When a robot's turret turns too far on its base, a steel pin under the turret meets a cast-iron block on the fixed base, and this piece is the cushion on the pin. The pin's stem is 24 mm in diameter and 40 long, measured from a 28 mm shoulder, with a 30 mm washer across its end. The block's flank covers the stem from 7 mm to 40 mm. Contact should come 2° past the working range, when the pin's axis stands about 23.5 mm from the flank. The drive can then push with 2,450 N m at a radius of 161 mm, or 15.2 kN. Oil and grease may reach it. It must stay put without glue and be replaceable. 800 a year, plus spares.

The distance to the flank sets the outside: 47 mm at the shoulder, falling by 1 mm to the free end so that the piece leaves its mould. That puts about 11.5 mm of rubber round the stem.

NBR withstands oil and grease, and a plain sleeve can be pressed in a two-part mould. The bore is 22.8 mm at one end and 23.6 at the other, so the sleeve is stretched onto the 24 mm stem and grips it. It fills the stem's 40 mm between shoulder and washer. The bore's edge at the shoulder end, which goes on first, has a 0.8 mm chamfer for fitting; the outer edge at the free end has one of 1 mm, and the other two edges are left square.

At the drive's full push the pressure on the stem is 15,200 / (24 × 33) = 19 MPa, so the rubber is squeezed hard and the pin takes the force. The sleeve softens a slow touch; after a fast one it is inspected and replaced.

The model, in OpenSCAD:

```openscad
// Stop sleeve.

$fn = 96;

STOP_STEM_D = 24;
STOP_STEM_LENGTH = 40;
STOP_SLEEVE = 47;

// The point at a distance from one point towards another.
function towards(from, to, distance) = from + distance * (to - from) / norm(to - from);

// The corners [radius, z] of a turned section; a third number breaks that corner.
function chamfered(profile) =
    let (n = len(profile), corners = [for (p = profile) [p[0], p[1]]])
    [for (i = [0 : n - 1])
        each len(profile[i]) > 2
            ? [for (j = [i + n - 1, i + 1]) towards(corners[i], corners[j % n], profile[i][2])]
            : [corners[i]]];

STOP_SLEEVE_SECTION = chamfered([
    [STOP_STEM_D / 2 - 0.6, 0, 0.8],
    [STOP_SLEEVE / 2, 0],
    [STOP_SLEEVE / 2 - 0.5, STOP_STEM_LENGTH, 1],
    [STOP_STEM_D / 2 - 0.2, STOP_STEM_LENGTH]
]);  // stretched onto the pin

rotate_extrude()
    polygon(STOP_SLEEVE_SECTION);
```
